This drum turns with the upright spindle of a body-worn cane controller and is braked by a cord wound slackly round it. The cord is 1.5 mm thick, makes 4.5 turns at 3 mm pitch, and runs to anchors 25.8 mm to each side of the axis. It must slip freely when slack and hold 4.5 N m when tight, 16.5 N m at worst. The spindle is 10 mm thick, with a round-ended key 3 mm wide and 20 mm long that reaches 6.2 mm from the axis. Bearings above and below leave 22 mm; their inner rings are 12.6 mm across, and the fixed outer rings begin at 12.8 mm. Over the middle 17.5 mm of height, fixed combs come in to 25.3 mm from the axis; beyond that, 28 mm is free. Three a year.

Half the cord's thickness off 25.8 mm leaves a track of 50 mm diameter. I turn it from 6061-T6 aluminium bar and leave the track as smooth as it is turned, because a rough one would drag the slack cord along.

The wound cord is 13.5 + 1.5 = 15 mm high, and the track gives it 19.8 mm. A lip of 54 mm diameter, 1.2 mm thick, closes the lower end below the combs. Hollowing out the inside leaves a 2 mm rim, a 2.5 mm web and a 17 mm hub, and saves about 70 g.

Both ends of the hub narrow to 12.4 mm for the last millimetre, so the drum touches only the inner rings. The broached keyway leaves 2.1 mm of hub over it. It slits the two narrow ends, whose radius is only 6.2 mm, but the key stops where they begin. At 4.5 N m the key presses with 900 N on 1.2 × 17 mm, or 44 MPa; at 16.5 N m it is 162 MPa, still below the 240 MPa at which this alloy yields.

The part in CadQuery (millimetres):

```python
"""Capstan drum."""

import cadquery as cq

SWEEP_BEARING = (10, 19, 5, 12.6)
SWEEP_ABUTMENT = 12.4
DRUM_D, DRUM_W, DRUM_LIP_D, DRUM_LIP, DRUM_RIM, DRUM_WEB, DRUM_HUB, DRUM_BOSS = 50, 21, 54, 1.2, 2, 2.5, 17, 1
KEY_W = 3
HUB_KEYWAY = 6.4  # from the axis; its width is JS9, a transition fit on the key

JOURNAL_R = SWEEP_BEARING[0] / 2
DRUM_PROFILE = [(JOURNAL_R, 0), (DRUM_LIP_D / 2, 0), (DRUM_LIP_D / 2, DRUM_LIP), (DRUM_D / 2, DRUM_LIP), (DRUM_D / 2, DRUM_W), (SWEEP_ABUTMENT / 2, DRUM_W),
                (SWEEP_ABUTMENT / 2, DRUM_W + DRUM_BOSS), (JOURNAL_R, DRUM_W + DRUM_BOSS)]

drum = cq.Workplane("XZ").polyline(DRUM_PROFILE).close().revolve(360, (0, 0), (0, 1))
drum = drum.cut(
    cq.Workplane("XY").circle(DRUM_D / 2 - DRUM_RIM).circle(DRUM_HUB / 2).extrude(DRUM_W - DRUM_WEB)
)
# the hub clears the outer ring of the lower bearing
drum = drum.cut(
    cq.Workplane("XY").circle(DRUM_HUB / 2 + 1).circle(SWEEP_ABUTMENT / 2).extrude(DRUM_BOSS)
)
drum = drum.cut(
    cq.Workplane("XY").box(HUB_KEYWAY, KEY_W, DRUM_W + DRUM_BOSS, centered=(False, True, False))
)

result = drum
```
